The outer half of a toy robot's forearm closes over the inner half and carries a decorative panel; the same piece must fit either arm. Measured from the elbow's axis along the forearm, and outward from the seam: the inner half has 2.8 mm pegs at 27 and 52, offset 10.5 to one side and 10 to the other, and a boss for a 2.2 mm screw at 37, its face 1.9 outward. A drum of 15 radius turns with the forearm on the elbow's axis. Under it, from the seam to 4.8 outward, lies the upper arm's disc, also of 15 radius, and the forearm turns round that. The hand's peg, 8 across, enters 13.5 from the wrist at 66. The panel covers 19.5 to 54, is 21.6 wide, and has its back at 12 with round 3.5 pegs, 3.2 long, at 26 and 47.5; it may hide the screw. The fingertips, 48 beyond the wrist, may be pushed with 8 N. 100,000 a year, without side cores.

A push of 8 N at the fingertips puts 0.38 N m on the hand's peg. The half bore of 8.2 mm guides it at the wrist, and a cross rib at 53.5 supports its tail, 12.5 further in, with about 31 N. Without the rib only the thin end of the wrist tube would take that.

One screw is enough, since two sockets locate the halves. Its well runs from the panel's recess down to a seat 3.4 above the seam, so a 6.5 mm screw reaches the boss and the panel hides its head.

The panel's round pegs go into hexagonal sockets, 3.4 across flats and so 0.1 tight, which draw with the mould where hooks would not. The shell is ABS with a 1.5 mm wall, cut back to 15.2 round the elbow to clear the drum and the upper arm's disc. Wrist bore and sockets open at the seam, so the tool has no side cores.

The model, in CadQuery:

```python
"""Forearm outer."""

import math
import cadquery as cq

WALL = 1.5
RIB = 1.2
DRAFT = math.tan(math.radians(1.5))
FINE_DRAFT = math.tan(math.radians(0.8))  # ribs, bosses and bores
PLAY = 0.1  # a side, between pieces that lie in each other; also what a mould holds
LEAD_IN, SEAT_L = 0.4, 2.8  # a seat is short, as it has no draft
PEG_D = 3
SOCKET_D = 5.2
CLEAR_D = 2.4
HEAD_ROOM = 5
COVER_PEG_D = 3.5
PEG_GRIP = 0.1
RUNNING = 0.2
ELBOW_R = 15
WRIST = 66
FOREARM = [(12, 6), (19, 15), (32, 19), (50, 17.5), (62, 14), (65, 6)]
FOREARM_TOP = [(22, 3), (26, 8), (33, 10), (47, 9), (55, 7), (57, 3)]
FOREARM_H = 13.5
FOREARM_PAD = [(16, 5), (21.5, 13.5), (33, 15), (48, 13), (57, 9.5), (58.5, 3.5)]
FOREARM_PANEL = [(19.5, 4), (24, 10.5), (34, 11), (47, 9), (53, 6.5), (54, 2.5)]
FOREARM_CROWN, FOREARM_FLOOR = (35, 0, 19, -0.08, 0, 65), 12
FOREARM_PANEL_PEGS, FOREARM_SCREW, FOREARM_SEAT, FOREARM_PEGS = [(26, 0), (47.5, 0)], (37, 0), 3.4, [(27, 10.5), (52, -10)]
WRIST_R, WRIST_PEG_D, WRIST_PEG_L = 7.5, 8, 13.5
SECTIONS = 24  # steps of a loft over a round edge


def both(half):
    """The whole outline from its half, mirrored in y."""
    return [*half, *[(x, -y) for x, y in reversed(half)]]


def oblong(width, height, x=0, y=0):
    return [(x + i * width / 2, y + j * height / 2) for i, j in ((1, -1), (1, 1), (-1, 1), (-1, -1))]


def corners(points):
    """Each corner with the one before and the one after it."""
    return list(zip(points[-1:] + points[:-1], points, points[1:] + points[:1]))


def inset(outline, distance):
    """The outline moved inward by a distance."""
    points = [cq.Vector(x, y, 0) for x, y in outline]
    turn = math.copysign(1, sum(b.cross(c).z for _, b, c in corners(points)))
    moved = []
    for a, b, c in corners(points):
        u, v = (b - a).normalized(), (c - b).normalized()
        p = b + cq.Vector(-u.y - v.y, u.x + v.x, 0) * (turn * distance / (1 + u.dot(v)))
        moved.append((p.x, p.y))
    return moved


def raised(outline, height):
    """The corners of the outline in space, by their height at (x, y)."""
    return [cq.Vector(x, y, height(x, y)) for x, y in outline]


def level(z, slope=(0, 0)):
    return lambda x, y: z + slope[0] * x + slope[1] * y


def arcs(points):
    """The smooth curve within the corners, an edge for each corner."""
    return [cq.Edge.makeBezier([(a + b) * 0.5, b, (b + c) * 0.5]) for a, b, c in corners(points)]


def loop(points):
    return cq.Wire.assembleEdges(arcs(points))


def prism(outline, z0, z1, draft=DRAFT, smooth=False):
    """The outline raised from z0 to z1; it narrows by the draft on the way."""
    rings = [raised(inset(outline, d), level(z)) for d, z in ((0, z0), (draft * abs(z1 - z0), z1))]
    wires = [loop(ring) if smooth else cq.Wire.makePolygon(ring, close=True) for ring in rings]
    return cq.Solid.makeLoft(wires, True)


def turned(profile, x=0, y=0):
    """A profile of (radius, z) revolved about an upright axis."""
    return cq.Workplane("XZ", origin=(x, y, 0)).polyline(profile).close().revolve(360, (0, 0, 0), (0, 1, 0)).val()


def post(x, y, d, z0, z1, draft=FINE_DRAFT):
    """A round post that is d across at z0 and grows by the draft toward z1."""
    return turned([(0, z0), (d / 2, z0), (d / 2 + draft * abs(z1 - z0), z1), (0, z1)], x, y)


def tube(x, y, z, outside, inside, draft=FINE_DRAFT):
    """A boss that is cored down to the wall, with its mouth at z."""
    r, mouth, taper = inside / 2, LEAD_IN * 0.75, 30 * FINE_DRAFT
    return turned([(r + mouth, z), (outside / 2, z), (outside / 2 + 30 * draft, z + 30), (r + SEAT_L * FINE_DRAFT - taper, z + 30), (r, z + SEAT_L), (r, z + mouth)], x, y)


def socket(x, y, z=0):
    return tube(x, y, z, SOCKET_D, PEG_D, DRAFT)


def spindle(profile, wall=0):
    """The half above z = 0 of a body about a level axis, through (x, radius) from end to end, less a wall."""
    upper = inset(both(profile), wall)[:len(profile)]
    points = [(upper[0][0], 0), *upper, (upper[-1][0], 0)]
    return cq.Workplane("XY").polyline(points).close().revolve(180, (0, 0, 0), (1, 0, 0)).val()


def ruled(start, end):
    """The straight faces between two rings of corners."""
    return [cq.Face.makeRuledSurface(a, b) for a, b in zip(arcs(start), arcs(end))]


def rounded(start, middle, end, weight):
    """The smooth faces from one ring of corners to another, drawn toward the middle one by its weight."""
    wires = []
    for step in range(SECTIONS + 1):
        t = step / SECTIONS
        i, j, k = (1 - t) ** 2, 2 * t * (1 - t) * weight, t ** 2
        wires.append(loop([(a * i + b * j + c * k) * (1 / (i + j + k)) for a, b, c in zip(start, middle, end)]))
    # the flanks have four edges, the ends have one for each corner
    return [face.copy() for face in cq.Solid.makeLoft(wires).Faces() if len(face.Edges()) == 4]


def closed(bottom, faces, top):
    """The solid within the faces and the flat ends."""
    ends = [cq.Face.makeFromWires(loop(ring)) for ring in (bottom, top)]
    return cq.Solid.makeSolid(cq.Shell.makeShell([*ends, *faces]))


def mound(base, top, height, full, wall=0):
    """A smooth half body that rises from the base outline, with draft, and turns over to the top one. full: 2 is an ellipse, 5 nearly square."""
    base, top, height, middle = inset(base, wall), inset(top, wall), height - wall, 2 ** (-1 / full)
    foot = raised(base, level(0))
    shoulder = raised(inset(base, DRAFT * height), level(height))
    roof = raised(top, level(height))
    return closed(foot, rounded(foot, shoulder, roof, (middle - 0.5) / (1 - middle)), roof)


def crown_z(crown, x, y):
    """A crown is part of a sphere: (x, y, z of a point on it, its slopes there, its radius)."""
    px, py, pz, slope_x, slope_y, radius = crown
    centre = cq.Vector(px, py, pz) - cq.Vector(-slope_x, -slope_y, 1).normalized() * radius
    return centre.z + math.sqrt(radius ** 2 - (x - centre.x) ** 2 - (y - centre.y) ** 2)


def cushion(outline, z, crown, edge, wall=0):
    """The outline raised from z to a crowned face with a round edge, less a wall."""
    def under(depth):
        return lambda x, y: crown_z(crown, x, y) - depth

    lean, r = wall + DRAFT * (crown[2] - z) * 1.2, max(edge - wall, 0.5)
    foot, side, rim = (inset(outline, d) for d in (wall, lean, lean + r))
    x, y = (sum(p[k] for p in rim) / len(rim) for k in (0, 1))
    half, middle = [[(x + (u - x) * f, y + (v - y) * f) for u, v in rim] for f in (0.52, 0.04)]
    slope = [crown_z(crown, x + dx, y + dy) - crown_z(crown, x - dx, y - dy) for dx, dy in ((0.5, 0), (0, 0.5))]
    roof = level(crown_z(crown, x, y) - wall - slope[0] * x - slope[1] * y, slope)

    bottom, top = raised(foot, level(z)), raised(middle, roof)
    edge_start, edge_end = raised(side, under(wall + r)), raised(rim, under(wall))
    shoulder = raised(inset(side, DRAFT * r), under(wall))
    faces = [
        *ruled(bottom, edge_start),
        *rounded(edge_start, shoulder, edge_end, 0.7),
        *rounded(edge_end, raised(half, roof), top, 1),
    ]
    return closed(bottom, faces, top)


def screw_well(x, y, seat, wall=0, draft=FINE_DRAFT):
    """The counterbore from outside down to a screw's head, or the tube round it."""
    return post(x, y, HEAD_ROOM + 2 * wall * 0.8, seat - wall, 60, draft)


def screw_hole(x, y, seat):
    return post(x, y, CLEAR_D, seat - WALL, seat, 0)


def peg_socket(x, y, floor):
    """The hexagonal socket of a cover's peg, with a corner on x."""
    return (
        cq.Workplane("XY", origin=(x, y, floor - SEAT_L))
        .polygon(6, (COVER_PEG_D - PEG_GRIP) / math.cos(math.pi / 6))
        .extrude(SEAT_L)
        .val()
    )


def peg_sockets(spots, floor, wall=0):
    """The hexagonal sockets of a cover's pegs, or the collars round them."""
    return [post(x, y, COVER_PEG_D + 2 * RIB, floor - SEAT_L, floor) if wall else peg_socket(x, y, floor) for x, y in spots]


def panel_well(outline, floor, pegs, wall=0):
    """The recess of a dark panel with the sockets of its pegs, or the wall round them."""
    return [prism(inset(outline, -2 * PLAY - wall), floor - wall, floor + 20, -3 * DRAFT, smooth=True), *peg_sockets(pegs, floor, wall)]


def elbow_room(wall):
    return post(0, 0, 2 * (ELBOW_R + 2 * PLAY + wall), -5, 40)


def wrist_tube(wall):
    return spindle([(WRIST - 22, 3.5), (WRIST - 12, WRIST_R), (WRIST - 0.15, WRIST_R), (WRIST, 2)], wall)


def forearm_outer_skin(wall):
    body = mound(both(FOREARM), both(FOREARM_TOP), FOREARM_H, 2.8, wall)
    pad = cushion(both(FOREARM_PAD), 3, FOREARM_CROWN, 2.5, wall)
    return body.fuse(pad, wrist_tube(wall)).cut(elbow_room(wall)).clean()


def forearm_outer_wells(wall=0):
    return [*panel_well(both(FOREARM_PANEL), FOREARM_FLOOR, FOREARM_PANEL_PEGS, wall), screw_well(*FOREARM_SCREW, FOREARM_SEAT, wall)]


def wrist_bore():
    return (
        cq.Workplane("YZ", origin=(WRIST - WRIST_PEG_L - 0.5, 0, 0))
        .circle((WRIST_PEG_D + RUNNING) / 2)
        .extrude(WRIST_PEG_L + 1.5)
        .val()
    )


TAIL_X = WRIST - WRIST_PEG_L + 1  # where the tail of the hand's peg bears


def tail_rib():
    return prism(oblong(RIB, 11, TAIL_X), 0, 20, -FINE_DRAFT)


standing = [*forearm_outer_wells(WALL), tail_rib(), *[socket(x, y) for x, y in FOREARM_PEGS]]
room = forearm_outer_skin(WALL).cut(*standing)
part = forearm_outer_skin(0).cut(room)
part = part.cut(*forearm_outer_wells(), screw_hole(*FOREARM_SCREW, FOREARM_SEAT), wrist_bore())

result = cq.Workplane(obj=part)
```
